Two thin phosphor bronze arms cross over the wrist of a sensing glove and swing 20° to each side on this pin. The upper arm must turn with the pin; everything below turns on it.

From the upper arm's top face downwards the stack is: upper arm 1 mm, washer 0.5, lower arm 1, sensor holder 3.4, washer 0.5. The arms are bored 2.5, holder and washers 2.6. The stack must stay together but turn freely.

A ring magnet, 4 x 2.5 bore x 1.5 thick, turns with the pin for the sensor in the holder. It has to lie between 7 and 9.5 mm below the upper arm's top face. Above the upper arm there is free space. The pin sees only the drag of the linkage, in a dry room. Make 20 a year.

Brass C360 turns cleanly and solders to bronze, so one solder joint fixes the pin in the upper arm. The whole piece comes from the bar in one set-up.

The shank is 2.45 mm, a running fit in the 2.5 bore of the lower arm, and it also fits the magnet. The stack adds up to 6.4 mm. I cut a groove 1.9 across and 0.55 wide at 6.5 mm for an E clip, which leaves at least 0.1 mm of play.

Below the groove a 0.5 mm shoulder backs the clip, then 1.5 mm carries the magnet. That makes the shank 9.05 long, with the magnet from 7.55 to 9.05. A 0.2 mm chamfer leads washers and magnet on. The magnet is 0.05 mm loose on the shank, so it is glued there, last of all and well after the soldering.

The head is 4 mm across and 6 high, chamfered 0.3, and bears on the upper arm.

The part in build123d (millimetres):

```python
"""Wrist pin."""

from build123d import *

PIN_CHAMFER = 0.2
LEAD_IN = 0.3
MAGNET_H = 1.5
KNOB_D = 4
KNOB_H = 6
BONE_T = 1
BONE_GAP = 0.5
WRIST_PIN_D = 2.45
HOLDER_H = 3.4
CLIP_GROOVE_D = 1.9
CLIP_GROOVE_W = 0.55


def rod(start, end, d, mode=Mode.ADD):
    way = Vector(end) - Vector(start)
    add(Solid.make_cylinder(d / 2, way.length, Plane(start, z_dir=way)), mode=mode)


WRIST_GRIP = 2 * BONE_T + 2 * BONE_GAP + HOLDER_H + 0.1
WRIST_PIN_L = WRIST_GRIP + CLIP_GROOVE_W + 0.5 + MAGNET_H

with BuildPart() as pin:
    Cylinder(KNOB_D / 2, KNOB_H, align=(Align.CENTER, Align.CENTER, Align.MIN))
    chamfer(pin.edges().group_by(Axis.Z)[-1], LEAD_IN)
    rod((0, 0, 0), (0, 0, -WRIST_PIN_L), WRIST_PIN_D)
    chamfer(pin.edges().group_by(Axis.Z)[0], PIN_CHAMFER)
    with BuildSketch(Plane.XY.offset(-WRIST_GRIP)):
        Circle(WRIST_PIN_D)
        Circle(CLIP_GROOVE_D / 2, mode=Mode.SUBTRACT)
    extrude(amount=-CLIP_GROOVE_W, mode=Mode.SUBTRACT)

result = pin.part
```
